- Connection plate on top of a robot arm's nylon cover; 2 a year. Hoses tug at it as the arm swings.
- Datum: centre of a circuit board that hangs under the cover by four M3 screws on 48 × 28 mm (x × y). The screws pass through this plate and the 3 mm cover.
- Lamp lens, 7.1 mm, at (−10, 8). Push button with an M7 thread at (8, 8).
- Two hose fittings with M10 threads and 12 mm hexagon nuts at (8, ±26).
- The cover has wider holes of 9, 13 and 15 mm under lamp, button and fittings.
- The cover's flat top is a circle of 54 mm radius about (12, 0), cut off at x = 40. Beyond it the surface curves down.
- Oil mist; fingers press the button.

The hoses pull on the fittings, and nylon creeps under a tight nut. So the plate takes the clamping: the fittings' nuts pass into the cover's 15 mm holes and bear on metal. I choose 3 mm stainless steel, which needs no coating against the oil mist.

Height follows from the fittings. Their nuts reach almost 33 mm from the centre, so the plate is 70 mm high. A width of 60 mm covers the board's screws at ±24 mm.

Square corners would lie 54.7 mm from the centre of the flat and overhang its edge. A 6 mm corner radius brings them in to about 52 mm.

The holes are 3.4 mm for the screws, 7.2 mm for lamp and button, and 10.3 mm for the fittings. All are laser-cut with the outline, and tumbling rounds the edges for the fingers.

The model, in CadQuery:

```python
"""User plate."""

import cadquery as cq


def square(across, along=None, x=0, y=0):
    return [(x + i * across / 2, y + j * (along or across) / 2) for i in (-1, 1) for j in (-1, 1)]


CLEAR = {3: 3.4, 4: 4.5, 5: 5.5, 6: 6.6, 8: 9, 12: 13.5}
BOARD_BOLTS = square(48, 28)
BOARD_LAMP, BOARD_BUTTON, HAND_AIR = (-10, 8), (8, 8), [(8, -26), (8, 26)]


def flat(x0, x1, y0, y1, thick, *holes, corner=2):
    """A rectangular plate on z = 0; each set of holes is a diameter and its points."""
    plate = (
        cq.Workplane("XY")
        .center((x0 + x1) / 2, (y0 + y1) / 2)
        .rect(x1 - x0, y1 - y0)
        .extrude(thick)
    )
    if corner:
        plate = plate.edges("|Z").fillet(corner)
    for d, points in holes:
        plate = plate.cut(cq.Workplane("XY").pushPoints(points).circle(d / 2).extrude(thick))
    return plate


result = flat(-30, 30, -35, 35, 3, (CLEAR[3], BOARD_BOLTS), (7.2, [BOARD_LAMP, BOARD_BUTTON]), (10.3, HAND_AIR), corner=6)
```
